A berry-cutting gripper on a robot wrist catches on leaves. Please design its cover.

Datum: x across and y up from the gripper's middle, z forward from the wrist flange.

- Gripper: 40 × 26 mm, z 42 to 130. Two M3 threads in its underside, at x 0, z 48 and 64.
- Its bracket runs along the top, 18 mm wide, up to y +23.
- Behind, a flat plate ends at z 14. A camera below reaches up to y −24.5.
- A cable plugs into the right side at y 0, z 52; the plug needs 13 mm.
- A sensor 10 mm wide and 13 mm deep hangs under the gripper from z 108 to 130 and must see forward.
- The jaws move sideways beyond z 133. They carry two fingers, one with a bare blade, which reach z 217 and stay within x ±19 and y −12 to +4.

Expect humidity, sunlight, plant juice and knocks of about 20 N. It comes off for cleaning. We build 20 a year.

Leaves must slide off, so the cover is a smooth sleeve, open at both ends: 54 × 50 mm outside with 5 mm corners, from z 14 to 134. It passes the camera with 2.5 mm and the bracket with 2.6 mm.

It is printed in ASA, which stands sunlight, upright on its flat rear end. The 2.4 mm walls then rise without support. A mould makes no sense for 20.

A 16 mm wide rib inside the floor bears on the gripper's underside. Two M3 screws clamp 5 mm of it, their heads sunk in 8 mm holes, so nothing sticks out. Once plug and sensor are off, two screws free the cover. It slides off forwards over the fingers, its rib passing 1 mm below them. The blade can cut the hand that pulls, so first shut the jaws, which lays the edge against the other finger, and switch the robot off. Without power the jaws can be pushed open again, so wear cut-resistant gloves too.

The nose is cut away slantwise from below, starting at z 100. That clears the sensor and its view, while the top still shields the gripper up to its front. A 14 mm hole in the right wall lets the plug through.

CAD program (build123d, mm):

```python
"""Tool hood."""

from collections import namedtuple
from functools import cache
from build123d import *

FRONT = (0, -1, 0)
UP = (0, 0, 1)
CLEARANCE = {1.6: 1.8, 2.5: 2.9, 3: 3.4, 4: 4.5, 5: 5.5, 6: 6.6, 8: 9, 10: 11}
SUNK_HEAD = 2.24  # ISO 10642: head over thread
GRIPPER_SCREWS = (56, 72)
GRIPPER = (40, 26, 88)
GRIPPER_SOCKET = 52
GRIPPER_DOWELS = (48, 64)
HOOD_W, HOOD_Y, HOOD_Z, HOOD_WALL = 54, (-22, 28), (14, 134), 2.4
Bore = namedtuple("Bore", "place d depth tap thread sink ream", defaults=(0, 0, 0, False))


def spot(point, way=UP):
    """A place on a face; its Z points out of the work."""
    return Location(Plane(point, z_dir=way))


def cleared(places, size, depth, sunk=None):
    """Clearance holes; sunk: how far a countersunk head lies under the face."""
    return [Bore(p, CLEARANCE[size], depth, sink=0 if sunk is None else round(SUNK_HEAD * size + 2 * sunk, 2)) for p in places]


def section(points, lead_in=0.0):
    """Half the section of a round piece from (diameter, z) corners; lead_in chamfers the outer ones."""
    corners = [Vector(d / 2, 0, z) for d, z in points]
    corners = [b for a, b in zip(corners[-1:] + corners, corners) if (b - a).length > 1e-6]
    turn = sum(a.cross(b).Y for a, b in zip(corners, corners[1:] + corners[:1]))
    out = []
    for a, b, c in zip(corners[-1:] + corners, corners, corners[1:] + corners[:1]):
        outer = lead_in and (b - a).cross(c - b).Y * turn > 1e-6 and abs((b - a).dot(c - b)) < 1e-6 and min((b - a).length, (c - b).length) > 2.2 * lead_in and b.X
        out += [b + (a - b).normalized() * lead_in, b + (c - b).normalized() * lead_in] if outer else [b]
    return Face(Wire.make_polygon(out))


def drill(holes):
    """Drills, countersinks and taps the piece in hand."""
    for h in holes:
        mouth = h.tap or h.d
        corners = [(0, 1), (h.sink + 2, 1), (mouth, (mouth - h.sink) / 2)] if h.sink else [(0, 0.2), (mouth, 0.2)]
        corners += [(h.tap, -h.thread), (h.d, -h.thread)] if h.tap else []
        add(h.place * Solid.revolve(section(corners + [(h.d, -h.depth), (0, -h.depth - 0.3 * h.d)]), 360, Axis.Z), mode=Mode.SUBTRACT, clean=False)


def rod(start, end, d):
    return Solid.make_cylinder(d / 2, (Vector(end) - Vector(start)).length, Plane(start, z_dir=Vector(end) - Vector(start)))


def block(xs, ys, zs):
    return Solid.make_box(*(max(v) - min(v) for v in (xs, ys, zs)), Plane((min(xs), min(ys), min(zs))))


def outline(points, plane=Plane.XY, radius=0):
    face = Face(Wire.make_polygon([(x, y, 0) for x, y in points]))
    face = face if face.normal_at().Z > 0 else Face(Wire.make_polygon([(x, y, 0) for x, y in points[::-1]]))
    return plane * (face.fillet_2d(radius, face.vertices()) if radius else face)


def both_sides(points):
    """An outline from its right half."""
    return [*points, *((-x, y) for x, y in points[::-1] if x)]


def along(place, z0, z1, d):
    return place * rod((0, 0, z0), (0, 0, z1), d)


HOOD_PAD = 5
HOOD_SCREWS = [spot((0, -GRIPPER[1] / 2 - HOOD_PAD, z), FRONT) for z in GRIPPER_DOWELS]


@cache
def make_tool_hood():
    (low, high), (z0, z1), half = HOOD_Y, HOOD_Z, HOOD_W / 2
    with BuildPart() as hood:
        extrude(outline(both_sides([(half, low), (half, high)]), Plane.XY.offset(z0), 5), z1 - z0)
        extrude(outline(both_sides([(half - HOOD_WALL, low + HOOD_WALL), (half - HOOD_WALL, high - HOOD_WALL)]), Plane.XY.offset(z0), 3), z1 - z0, mode=Mode.SUBTRACT)
        add(block((-8, 8), (-GRIPPER[1] / 2, low + 1), (z0, GRIPPER_SCREWS[1] + 8)))
        extrude(outline([(low, z1 - 34), (high - 8, z1), (low, z1)], Plane.YZ), half, both=True, mode=Mode.SUBTRACT)
        add([*(along(p, 0, 12, 8) for p in HOOD_SCREWS), rod((0, 0, GRIPPER_SOCKET), (HOOD_W, 0, GRIPPER_SOCKET), 14)], mode=Mode.SUBTRACT)
        drill(cleared(HOOD_SCREWS, 3, HOOD_PAD + 1))
    return hood.part


result = make_tool_hood()
```
